A pair of hinged track arms on a stair-climbing robot must swing as one. Their inner side plates face each other 292 mm apart, each 3 mm thick with an 8.4 mm hole on the common line. Between them a central link holds the connecting member in a 16.2 mm bore that ends 54 mm either side of the middle, with 4.5 mm screw holes 36 mm either side. Arms and link are hinged on a line 180 mm from the member's. If one arm lands alone after a fall from a whole step, the member must pass 86 N m about that line to the link, whose stop takes 2 kN at an effective 43 mm. The member's ends must not turn on the plates; their M8 screws, of class 10.9 with thread lock, are tightened to 22 N m. It hits steps and stands in rain; 40 are needed a year.

Bending governs. The landing puts up to 86 / 0.18 = 478 N on the bar's end. A solid round of 16 mm fits the link's bore and at its mouth, 92 mm in, sees 32 x 478 x 92 / (pi x 16³) = 109 MPa. At a cross hole, 110 mm in, the section left has a modulus of 231 mm³ and sees at most 478 x 110 / 231 = 228 MPa. The end joints pass about 24 N m of twist before they slip, which adds 16 x 24,000 / (pi x 16³) = 30 MPa of shear. Even together these are within the 276 MPa at which aluminium 6061-T6 yields. Over the free 92 mm that twist winds it up by only 0.8 degrees, so the arms stay nearly parallel while the ends hold.

Bar of that size needs little work: it is faced to 292 mm, chamfered and tapped. Each end has an M8 thread 17 mm deep. A 16 mm screw through the 3 mm plate engages 13 mm of it, which suits aluminium.

Two M4 cross holes, 36 mm either side of the middle, take the link's screws and keep the bar from turning or sliding.

At the ends only friction under the M8 screws resists twist. Tightened to 22 N m, each pulls with about 22 / (0.2 x 0.008) = 13,750 N, and at a friction of 0.15 the plate's two faces hold 2 x 0.15 x 13,750 x 0.0058 = 24 N m. That is too little. The link is a plastic box under a slotted cover and gives in roll, so with 86 N m on one arm up to half of that, 43 N m, comes as twist, and the ends slip: as drawn, the bar misses this need.

A diamond-coated friction shim, 0.1 mm thick, must go between each end and its plate, and the bar be faced to 291.8 mm. At a friction of 0.5 there and 0.15 under the screw's head, the joint holds (0.5 + 0.15) x 13,750 x 0.0058 = 52 N m. At 43 N m the bar sees 16 x 43,000 / (pi x 16³) = 53 MPa of shear, with only half the bending, and winds up by 1.4 degrees. That keeps the joint simple, but it must be tested with dirty faces and 86 N m on one arm.

CAD program (CadQuery, mm):

```python
"""Crossbar."""

import cadquery as cq

FLIPPER_X0 = 146
BAR_D = 16
BAR_SCREW = 8
BAR_THREAD_L = 17
CLAMP_SCREW_X = 36
THREAD_PITCH = {1.6: 0.35, 2: 0.4, 2.5: 0.45, 3: 0.5, 4: 0.7, 5: 0.8, 6: 1, 8: 1.25}
TAP_DRILL = {1.6: 1.25, 2: 1.6, 2.5: 2.05, 3: 2.5, 4: 3.3, 5: 4.2, 6: 5, 8: 6.8}


def tapped(body, face, d, depth):
    """Blind threads, drilled four pitches deeper."""
    return (
        body.faces(face).workplane().hole(d, depth)
        .faces(face).workplane().hole(TAP_DRILL[d], depth + 4 * THREAD_PITCH[d])
    )


bar = cq.Workplane("XY").cylinder(2 * FLIPPER_X0, BAR_D / 2).faces("|Z").edges().chamfer(0.5)
for end in ("<Z", ">Z"):
    bar = tapped(bar, end, BAR_SCREW, BAR_THREAD_L)

clamp_holes = (
    cq.Workplane("YZ")
    .pushPoints([(0, -CLAMP_SCREW_X), (0, CLAMP_SCREW_X)])
    .circle(4 / 2)
    .extrude(BAR_D, both=True)
)

result = bar.cut(clamp_holes)
```
